- Holds the two joined ends of a toothed belt at the right distance from a robot's head plate.
- Belt: 32 mm wide, upright, its back 28 mm off the plate.
- On the belt's toothed side lies a grooved steel plate, 160 x 56 x 8 mm, that must be drawn tight against this piece. The belt's back is 2 mm thick.
- The joint must be closed and inspected before the head plate, 24 mm thick, is fitted.
- Two guide rails slide past, leaving 61 mm between them.
- Pull: 1.45 kN along the belt.
- One per robot, 40 robots a year.

The joint has to be finished before the head plate covers it, so this block takes two separate sets of screws. It is sawn from 60 x 30 mm flat bar of 6061 and milled to 160 x 56 x 28 mm: as long as the grooved plate, as thick as the gap, and 2.5 mm clear of each rail.

Eight M5 screws go through beside the belt, four around each end. Their heads sink 13 mm below the face that meets the head plate, which leaves 15 mm of grip, and M5 x 25 screws then use the grooved plate's full 8 mm.

Three blind M8 threads, 30 mm apart on the middle line, take the screws from the head plate. At about 17 kN each, their friction holds some 7.7 kN against the belt's 1.45. All holes are made from one side, in one set-up, and that face gets a 0.8 mm chamfer.

CAD program (CadQuery, mm):

```python
"""End spacer. x runs along the belt; z = 0 is the face on the belt's back, and the head plate meets the face at z = 28."""

import cadquery as cq

SIDES = (-1, 1)


def row(middle, pitch, count):
    return [middle + pitch * (k - (count - 1) / 2) for k in range(count)]


def grid(across, along, x=0, y=0):
    return [(x + i * across / 2, y + j * along / 2) for i in SIDES for j in SIDES]


PITCH = {8: 1.25}
CLEAR = {5: 5.5}
CORE = {8: 6.8}
COUNTERBORE = {5: 9.5}

GUIDE_TOP = 40
LEAD_IN = 0.8
STAGE_W = 80
STAGE_WALLS = (12, 9)
BELT_BACK_R = 52
CLAMP_L = 80
CLAMP_W = 56
CLAMP_HOLES = (60, 42)
CLAMP_SEAT = 15
SPACER_T = STAGE_W / 2 + GUIDE_TOP - BELT_BACK_R
CLAMP_GRIPS = 2
SPACER_SCREW_L = 25


def thread_hole(d, depth, core, drilled):
    """A thread down from z = 0, and the tap drill's run-out and point below it."""
    return (
        cq.Workplane("XZ")
        .polyline([(0, 0), (0, -drilled - 0.3 * core), (core / 2, -drilled), (core / 2, -depth), (d / 2, -depth), (d / 2, 0)])
        .close()
        .revolve(360, (0, 0), (0, 1))
    )


spacer = (
    cq.Workplane("XY")
    .box(CLAMP_L * CLAMP_GRIPS, CLAMP_W, SPACER_T, centered=(True, True, False))
    .faces(">Z")
    .edges()
    .chamfer(LEAD_IN)
    .faces(">Z")
    .workplane(origin=(0, 0, SPACER_T))
    .pushPoints([p for x in row(0, CLAMP_L, CLAMP_GRIPS) for p in grid(*CLAMP_HOLES, x)])
    .cboreHole(CLEAR[5], COUNTERBORE[5], SPACER_T - CLAMP_SEAT)
)

depth = SPACER_SCREW_L + 2 * PITCH[8]
thread = thread_hole(8, depth, CORE[8], depth + 3 * PITCH[8])
for x in row(0, 30, CLAMP_GRIPS + 1):
    spacer = spacer.cut(thread.translate((x, 0, SPACER_T + STAGE_WALLS[0])))

result = spacer
```
